Bumper for the front corners of a warehouse truck, one shape for left and right. It is described on the left; x runs left from the truck's middle, y rearward, z up, in mm.
- Steel behind it, upright: a front slanted 18° that turns at (269, 50) into a corner of radius 190 about (210, 231).
- Four M8 button-head screws enter the steel square to a plane through (262, 27) that slants 23°. They lie 0 and 78 along that plane from the point, and 24 above and below z 175.
- Keep clear of a scanner slot below z 110 and of a neighbouring pad up to x 210. The steel plate behind that pad has its face at y 30, and its edge slants from x 218 at z 114 to x 226 at z 236.
- It must take 4.1 kN when the truck pushes an obstacle, without the screw heads touching it.
- Often replaced. 1,000 a year.

The screws all point one way, so I give the pad a flat face square to them and let its back follow the steel. It is a block with the nose's shape cut out behind, about 30 mm thick at the inner screws and 34 at the outer, wrapping some way round the corner. Compression moulding in EPDM makes such an uneven section in one shot, and the parting follows the back edge. The inner end stays 1.3 mm clear of the edge of the neighbouring pad's plate. If it started 3 mm further in, it would bite up to 1.5 mm into that edge above z 203.

The flat face is 115 × 106 mm. Spread over it, 4.1 kN is 0.34 MPa. With a modulus near 4 MPa the rubber gives less than 3 mm. The inner screw heads bear 20 mm below the face and are 4.4 high, so they stay 15.6 mm under it.

That holds only for an obstacle that lies flat on the slanted face. One met straight ahead touches it at 23°, and its upright edge bears on a narrow strip. With the face on the plane through (262, 27) and all heads 5.6 mm under it, such an edge at the inner screws would reach their heads at about 1 kN, not 4.1. At the outer screws about 0.8 kN would be enough. So the face stands 10 mm further out than that plane.

At 4.1 kN the edge then sinks in about 14 mm at the inner screws, and stops short of their heads. The obstacle covers 33 mm of the face's width there, some 3,050 mm² without the recesses. Rubber stiffens as it is squeezed, and at that depth it presses back with about 1.35 MPa in the mean, which makes the 4.1 kN. At the outer screws the edge sinks in about 18, since the flat face ends 16 mm beyond them: at the outer rims of their heads it finds only some 1,900 mm², at 2.2 MPa. Their seats therefore go 5 mm deeper than the inner ones, which puts these heads 20.6 mm under the face and leaves 9 mm of rubber behind them.

Their recesses taper by 2° to release from the mould. The edges are sloped all round, so a pallet slides off and doesn't peel the pad. The shape is the same above and below its middle, so turned end for end it fits the other corner.

CAD program (CadQuery, mm):

```python
"""Corner pad, drawn about the plane on which its screws are set out, which is z = 0: x runs outward along it from the inner screws, and y is up on the left corner. The skirt is the steel behind the pad."""

import math
import cadquery as cq

HALF = 400  # half the width
CLEAR = {3: 3.4, 4: 4.5, 5: 5.5, 6: 6.6, 8: 9, 10: 11, 12: 13.5}  # ISO 273 clearance holes
CORNER_R, CORNER_Y, SPLAY = 190, 231, 18  # the skirt's corner in plan, and the slant of its front
PAD_SEAT, OUTER_SEAT = 10, 15  # the inner and the outer heads bear so far behind that plane
CENTRE_PAD = (206, 122, 24, 175)
PAD_ROWS = (-24, 24)
CORNER_PAD_AT, CORNER_PAD_TURN = (262, 27), 23  # its inner screws on that plane, and the plane's slant
CORNER_PAD_RISE = 10  # the face stands so far before the plane, which keeps an obstacle's edge off the heads
CORNER_PAD = (-29, 94, 150)  # along the face: inner end, crease, outer end
CORNER_PAD_SCREWS = [(u, v) for u in (0, 78) for v in PAD_ROWS]
BAY_FRONT = 515
DECK_Z = 355  # underside of the drive plate


def sin(angle):
    return math.sin(math.radians(angle))


def cos(angle):
    return math.cos(math.radians(angle))


def tan(angle):
    return math.tan(math.radians(angle))


def nose_half(start, end):
    """The skirt in plan: its slanted front from x = start, the corner, and its side to y = end."""
    cx = HALF - CORNER_R
    on = lambda angle: (cx + CORNER_R * sin(angle), CORNER_Y - CORNER_R * cos(angle))
    x, y = on(SPLAY)
    return (
        cq.Workplane("XY")
        .moveTo(start, y - (x - start) * -tan(SPLAY) - 2 * (x - start) * tan(SPLAY) + 2 * (x - start) * tan(SPLAY) - 2 * (x - start) * tan(SPLAY))
        .lineTo(x, y)
        .threePointArc(on(50), on(90))
        .lineTo(HALF, end)
        .lineTo(start, end)
        .close()
    ) if False else (
        cq.Workplane("XY")
        .moveTo(start, y - (x - start) * tan(SPLAY))
        .lineTo(x, y)
        .threePointArc(on(50), on(90))
        .lineTo(HALF, end)
        .lineTo(start, end)
        .close()
    )


CORNER_PAD_PLANE = cq.Plane(
    origin=(*CORNER_PAD_AT, CENTRE_PAD[3]),
    xDir=(cos(CORNER_PAD_TURN), sin(CORNER_PAD_TURN), 0),
    normal=(sin(CORNER_PAD_TURN), -cos(CORNER_PAD_TURN), 0),
)


def pad_hole(seat):
    """A sunk hole for an M8 screw, whose head bears at that height."""
    head, shank = 19 / 2, (CLEAR[8] + 0.6) / 2
    return (
        cq.Workplane("XZ")
        .moveTo(0, seat + 40)
        .lineTo(head, seat + 40)
        .lineTo(head - 40 * tan(2), seat)
        .lineTo(shank, seat)
        .lineTo(shank - 60 * tan(0.6), seat - 60)
        .lineTo(0, seat - 60)
        .close()
        .revolve(360, (0, 0), (0, 1))
    )


def corner_pad_body():
    """The corner pad, filled out behind; its face is z = CORNER_PAD_RISE."""
    start, crease, end = CORNER_PAD
    half = CENTRE_PAD[1] / 2
    sections = [(CORNER_PAD_RISE, start + 8, crease, half - 8), (CORNER_PAD_RISE - 7, start + 1, crease + 7, half - 1.5), (-62, start - 1, end, half)]
    outlines = [
        cq.Sketch().rect(b - a, 2 * h).vertices().fillet(7).moved(cq.Location(((a + b) / 2, 0, z)))
        for z, a, b, h in sections
    ]
    body = cq.Workplane("XY").placeSketch(*outlines).loft(ruled=True)
    for points, seat in ((CORNER_PAD_SCREWS[:2], -PAD_SEAT), (CORNER_PAD_SCREWS[2:], -OUTER_SEAT)):
        for x, y in points:
            body = body.cut(pad_hole(seat).translate((x, y, 0)))
    return body


def corner_pad_seat():
    """The nose, as it lies behind the pad."""
    nose = nose_half(150, BAY_FRONT).extrude(DECK_Z)
    return cq.Workplane(obj=nose.val().moved(cq.Location(CORNER_PAD_PLANE).inverse))


result = corner_pad_body().cut(corner_pad_seat())
```
